- Holds a cable clamp under a robot's elbow, so that two moving 12 mm cables don't tug at their glands.
- Datum: midpoint between two M6 threads, 26 mm apart on a level line, in the flat front of a cast boss. x runs to the right, z up.
- The boss face reaches 22 mm to each side and 9 mm down. Upward it is free for only 18 mm: there the casting's round nose, 84 mm in radius about x = 9, z = 102 mm, stands out in front of it.
- The clamp is a 28 x 54 mm block, 22 mm high, with one M6 screw through its middle. It belongs at x = −43, z = −30 mm, behind the plane of the boss face. Its cables run at 60° to the level, falling to the right.
- Allow 50 N from the cables in any direction.
- Outdoor-grade protection against wash-down; 200 a year.

Boss face and clamp seat lie in one plane, so a flat plate does the job and nothing needs bending. I cut it by laser from 3 mm DC01 sheet, tumble it to take the edge off beside the cables, and paint it.

The clamp sits diagonally below the boss, about 30 mm beyond its edge. A 50 N push square to the plate gives 50 × 30 = 1,500 N mm. Even if only 40 mm of width carries it, the stress is 6 × 1,500 / (40 × 3.04²) = 24 MPa, so no rib or flange is needed.

The outline is a five-sided plate, about 104 x 72 mm, with 5 mm corner radii. It backs nearly all of the clamp at its slant; only the block's outer corner stands over. The two boss holes and the clamp hole are all 7 mm, which gives the M6 screws some room on a cast boss. Three further 6 mm holes are cut in the same pass.

The part in OpenSCAD (millimetres):

```openscad
// Cable bracket, drawn flat: the brief's x and z are x and y here, and its datum is at (-9, -102).
// The face at z = 0 meets the boss and the clamp.

$fn = 96;

eps = 0.01;
THICK_SHEET = 3.04;

BRACKET_SCREWS = [[-22, -102], [4, -102]];
BRACKET_CLAMP = [-52, -132];

// The outline that a belt takes round circles [u, v, r].
module belt(circles) {
    hull()
        for (c = circles)
            translate([c[0], c[1]])
                circle(r = c[2]);
}

// A piece cut from sheet, with patterns of holes [points, diameter].
module flat(thickness, patterns) {
    difference() {
        linear_extrude(height = thickness)
            children();
        for (pattern = patterns, p = pattern[0])
            translate([p[0], p[1], -eps])
                cylinder(d = pattern[1], h = thickness + 2 * eps);
    }
}

outline = [[-72, -154, 5], [18, -154, 5], [22, -124, 5], [8, -96, 5], [-72, -92, 5]];

flat(THICK_SHEET, [
    [BRACKET_SCREWS, 7],
    [[BRACKET_CLAMP], 7],
    [[[-46, -116], [-34, -146], [8, -146]], 6]
])
    belt(outline);
```
